- Closes the front of an actuator's outer tube, guides the push rod and passes on the end-of-stroke signal.
- Datum: the tube's front end at rest.
- Tube: 33 mm outside. Its mouth is 30.5 mm for 3 mm, then M30x1 to 28 mm deep, then 29.1 mm to 47.5 mm deep.
- Rod: 25 mm, polished stainless steel. It slides 200 mm at about 3 mm/s without side load.
- A bought rod wiper, 25 × 31 × 4 mm, must be held at the front.
- End of stroke: the drive nut, 28 mm across, travels inside the tube behind this part. When the nut's front face is 43.5 mm behind the datum, it must have pushed the tube 3.5 mm forward to work a switch.
- If the switch fails, the tube moves 2 mm more. Its centring spring (52 N/mm, preloaded by 2 mm) then resists with 52 × 7.5 = 390 N.
- IP54 against splashes, −26 to +65 °C.
- 20,000 a year.

Rod guide, cap and switch pusher are one acetal moulding, since acetal slides well on polished steel. The M30x1 thread is formed in the tool. The bore and both seal seats are machined afterwards, because the rod needs a true bore and the seats are undercuts.

- **Length behind the tube's end:** 47 mm, which is the nut's 43.5 mm plus the 3.5 mm of tube travel. This length sets the switching point.
- **End face:** the nut presses on about 100 mm², so 390 N gives 4 MPa.
- **Bore:** 25.2 mm, 0.2 mm over the rod. The guiding land runs the full 47 mm.
- **Cap:** 34 mm across, it seats on the tube's end and so fixes the bush's position.
- **Wiper seat:** 31 × 4 mm behind a 29.4 mm lip, so the wiper snaps in.
- **Tube seal:** a 29 mm groove holds an O-ring of 1 mm cord. The 30.5 mm mouth leaves it 0.75 mm, a squeeze of 25%.

The model, in CadQuery:

```python
"""Guide bush."""

import cadquery as cq

TUBE_END = 373
CAP_D = 34
CAP_L = 11
TUBE_X = 112
TUBE_BORE = 29
TRIP = 3.5
CLIP_Z = 3.8
CLIP_T = 1.2
BUSH_THREAD, BUSH_THREAD_L, BUSH_BORE, WIPER_D, WIPER_L, LIP_D, LIP_T = 30, 26, 25.2, 31, 4, 29.4, 1.2  # M30x1
CAP_SEAL, CAP_SEAL_Z, CAP_GROOVE_W = 29, -1.7, 1.4  # the O-ring seals inside the tube's mouth, and the cap seats on its end
WIPER_Z = CAP_L - LIP_T - WIPER_L
ROD_D = 25
STROKE = 200
ROD_IN = -45
NUT_HEAD = 16
NUT_X = TUBE_X + CLIP_Z + CLIP_T - TRIP - ROD_IN
ROD_X, ROD_OUT = NUT_X + NUT_HEAD, ROD_IN + STROKE
BUSH_L = TUBE_END + TRIP - ROD_X - ROD_OUT


def turned(*outline):
    """A body of revolution about Z from (diameter, z) corners."""
    return (
        cq.Workplane("XZ")
        .polyline([(d / 2, z) for d, z in outline])
        .close()
        .revolve(360, (0, 0, 0), (0, 1, 0))
    )


def guide_bush_blank():
    return turned((BUSH_BORE - 0.3, -BUSH_L), (TUBE_BORE - 0.7, -BUSH_L), (TUBE_BORE - 0.3, -BUSH_THREAD_L), (BUSH_THREAD, -BUSH_THREAD_L),
                  (BUSH_THREAD, 0), (CAP_D - 0.3, 0), (CAP_D, CAP_L - 0.5),
                  (CAP_D - 1, CAP_L), (LIP_D, CAP_L), (LIP_D - 0.1, WIPER_Z), (ROD_D + 1.2, WIPER_Z), (ROD_D + 1, 1), (BUSH_BORE - 1.2, 0))


wiper_seat = cq.Workplane("XY", origin=(0, 0, WIPER_Z)).circle(WIPER_D / 2).extrude(WIPER_L)
cap_groove = (
    cq.Workplane("XY", origin=(0, 0, CAP_SEAL_Z - CAP_GROOVE_W / 2))
    .circle(CAP_D / 2)
    .circle(CAP_SEAL / 2)
    .extrude(CAP_GROOVE_W)
)

bush = (
    guide_bush_blank()
    .cut(wiper_seat)
    .cut(cap_groove)
    .faces("<Z")
    .workplane(origin=(0, 0, 0))
    .hole(BUSH_BORE)
)

result = bush
```
